- Dark collar that guides a white power button in a housing's top face and keeps it from coming out.
- Datum: the button's axis and the seat in the housing; heights are positive outward.
- Housing: 14 mm hole through a round seat 16.8 mm across. The surface around the seat slopes by 4.6°: it stands about 0.1 mm above the seat on one side and 1.5 mm on the other.
- Button: 11.2 mm across, top at +5 mm. Its 13.2 mm flange must stop at -3 mm when released.
- Travel: 0.95 mm inward. A spring returns the button with 1 N.
- Damp hands, 0 to 40 °C. 60,000 a year.

The collar has three jobs: to line the hole, guide the button and stop its flange. One round shape does all three.

A tube 13.8 mm across passes the 14 mm hole and ends at -3 mm. Its end face is the stop. The bore there is 11.8 mm, so the button's 13.2 mm flange overlaps it by about 0.7 mm all round. The bore narrows to 11.6 mm at the top, which leaves about 0.2 mm around the button.

A flange 16.4 mm across rests on the seat, where it is bonded. The spring's 1 N is a light load for that joint. The top rises to +2.6 mm at the bore, so the button still stands about 1.4 mm proud when fully pressed. The flange's outer edge is rounded by 0.8 mm.

Black ABS, injection moulded, bonds well and needs no paint. The bore's taper also lets it leave the core.

CAD program (FreeCAD, mm):

```python
"""Button surround."""

import FreeCAD as App
import Part
from FreeCAD import Vector

BUTTON_D = 11.2
SURROUND_D, SURROUND_Z, SURROUND_TUBE, SURROUND_FOOT = 16.4, 69, 13.8, 66


def turned(*outline):
    """A closed outline of (radius, z), revolved about z."""
    points = [Vector(r, 0, z) for r, z in outline]
    section = Part.Face(Part.makePolygon(points + points[:1]))
    return section.revolve(Vector(0, 0, 0), Vector(0, 0, 1), 360)


bore, foot = BUTTON_D / 2 + 0.2, SURROUND_FOOT - SURROUND_Z
surround = turned((bore + 0.12, foot), (SURROUND_TUBE / 2 - 0.25, foot), (SURROUND_TUBE / 2 - 0.05, foot + 0.3), (SURROUND_TUBE / 2, 0),
                  (SURROUND_D / 2, 0), (SURROUND_D / 2 - 0.1, 1.6), (bore, 2.6))
surround = surround.makeFillet(0.8, [e for e in surround.Edges if isinstance(e.Curve, Part.Circle) and 1 < e.Curve.Center.z < 2])

result = surround
Part.show(result)
```
